We need a bracket that hangs a tilting camera under a drone's nose. Measure from the centre of the tilt axis: x along it, y up, z forward.

The nose's flat underside is at y=17.1. Two 1.2 mm screws come down through it at x=±9, z=−10.9 and reach 2.9 mm below it. Further forward it has bearing pads at x ±16.4 to ±18, z −8.8 to −2.8, each with a 1 mm deep lip on its inner side.

The camera's two side supports end at z=−9.4, from x=±12.6 to ±17.5 and y −7.8 to 7.8. Each has a tab 1 mm thick at its inner edge, y −6 to −2, 2.5 mm long, and a 1.2 mm screw at x=±15, y=5.4 that reaches 3 mm back.

Between them the camera's rear half sweeps a 12 mm radius, and its leads run back into the body. The body's chin begins at z=−12.6 and meets the nose's underside in a 0.5 mm radius. A hard landing can push up with 20 N at the tilt axis. Yearly need: 200,000.

The landing blow decides the shape. The screws sit 10.9 mm behind the force. If the bracket bore on the nose only at its own front face, z=−9.4, it would pry on them: 20 × 9.4/1.5 = 125 N of pull. Two gussets therefore reach forward under the pads to z=−2.8. The pull falls to 20 × 2.8/8.1 = 7 N, shared by two screws. For this their tops run level at y=17.1 out to the tips. The 0.5° draft of their sides would lower the tops by 6.6 × tan 0.5° = 0.06 mm there, and a blow would pry on the screws before the gussets bore. The slide for the upright holes forms the tops, so they need no draft.

The rest is an upside-down U, 36 mm wide and 3 mm deep, which fits ahead of the chin with 0.2 mm to spare. Its top bar is 4.6 mm high and stays clear of the turning camera, and the open middle lets the leads through. Slots in the legs take the side supports' tabs and keep them from turning, so one screw each is enough. The blow pries on that screw over the support's top edge, 2.4 mm above it: 10 × 9.4/2.4 = 39 N. Its 2 mm of full thread in ABS holds about π × 1.2 × 2 × 20 MPa = 150 N.

I mould it in ABS, which holds the self-tapping screws in 0.95 mm pilots. Pockets from behind thin the heavy places, and a slide forms the two upright holes.

The model, in CadQuery:

```python
"""Camera bracket, built from the centre of the tilt axis: x along it, y up, z forward.

TILT_AXIS, BELLY, NOSE_FLOOR, BRACKET_SCREW and GUSSET_END are places in the drone's own frame, with y to the rear and z up.
"""

import cadquery as cq

WALL = 1.0
STOUT = 1.2
ROOT = 0.3
SMALL = 1.2  # self-tapping screws
PILOT = {SMALL: 0.95}
TILT_AXIS = (0, -64.8, 15.9)
BELLY = 8.6
NOSE_FLOOR = 33
BRACKET_SCREW = (9, -53.9)
CHEEK_IN = 12.6
CHEEK_BACK = 9.4
CHEEK_SCREW, CHEEK_TAB, BRACKET_DEPTH, BRACKET_HALF = (5.4, 2.4), (-6, -2), 3, 18
BRACKET_GUSSET, GUSSET_END = (1.5, 9), -62  # thickness and height; it takes a blow from below to the nose


def both(solid):
    """A feature and its twin on the right side."""
    return solid.union(solid.mirror("YZ"))


def rib(x, y, z, draft=0.0):
    """A rib or pocket over the ranges x and y at z[0], that narrows toward z[1]."""
    (x0, x1), (y0, y1) = x, y
    return (
        cq.Workplane("XY", origin=((x0 + x1) / 2, (y0 + y1) / 2, z[0]))
        .rect(x1 - x0, y1 - y0)
        .extrude(z[1] - z[0], taper=draft)
    )


top, low, out, bar = NOSE_FLOOR - TILT_AXIS[2], BELLY - TILT_AXIS[2], BRACKET_HALF, 4.6
front, back = -CHEEK_BACK, -CHEEK_BACK - BRACKET_DEPTH
screw, leg = (CHEEK_IN + CHEEK_SCREW[1], CHEEK_SCREW[0]), (CHEEK_IN + STOUT, out - STOUT)

bracket = (
    cq.Workplane("XY", origin=(-out, low, back))
    .box(2 * out, top - low, BRACKET_DEPTH, centered=False)
    .edges(">Y and <Z")
    .chamfer(ROOT)  # it clears the rounded corner of the chin
    .cut(rib((-CHEEK_IN, CHEEK_IN), (low - 1, top - bar), (back - 1, front + 1)))
)

(thick, high), end = BRACKET_GUSSET, TILT_AXIS[1] - GUSSET_END
gusset = (
    cq.Workplane("YZ", origin=(out - thick, 0, 0))
    .polyline([(top, front), (top, end), (top - STOUT, end), (top - high, front)])
    .close()
    .extrude(thick)
    # only the sides have draft: the tops run level, to bear on the pads out to the tips
    .intersect(rib((out - thick, out), (low, top + 1), (front, end), 0.5))
)
bracket = bracket.union(both(gusset))

# cored from behind, but for the roots of the legs
for x, y in (
    (leg, (CHEEK_TAB[1] + 1.3, screw[1] - 1.8)),
    ((0, BRACKET_SCREW[0] - 1.8), (top - bar + STOUT, top - STOUT)),
):
    bracket = bracket.cut(both(rib(x, y, (front - STOUT, back))))

tab_slot = rib((CHEEK_IN, CHEEK_IN + WALL + 0.1), (CHEEK_TAB[0] - 0.08, CHEEK_TAB[1] + 0.08), (back, front))
cheek_holes = (
    cq.Workplane("XY", origin=(0, 0, back))
    .pushPoints([screw, (-screw[0], screw[1])])
    .circle(PILOT[SMALL] / 2)
    .extrude(BRACKET_DEPTH)
)
screw_z = TILT_AXIS[1] - BRACKET_SCREW[1]
bracket_holes = (
    cq.Workplane("XZ", origin=(0, top, 0))
    .pushPoints([(BRACKET_SCREW[0], screw_z), (-BRACKET_SCREW[0], screw_z)])
    .circle(PILOT[SMALL] / 2)
    .extrude(3.8)
)

result = bracket.cut(both(tab_slot)).cut(cheek_holes).cut(bracket_holes)
```
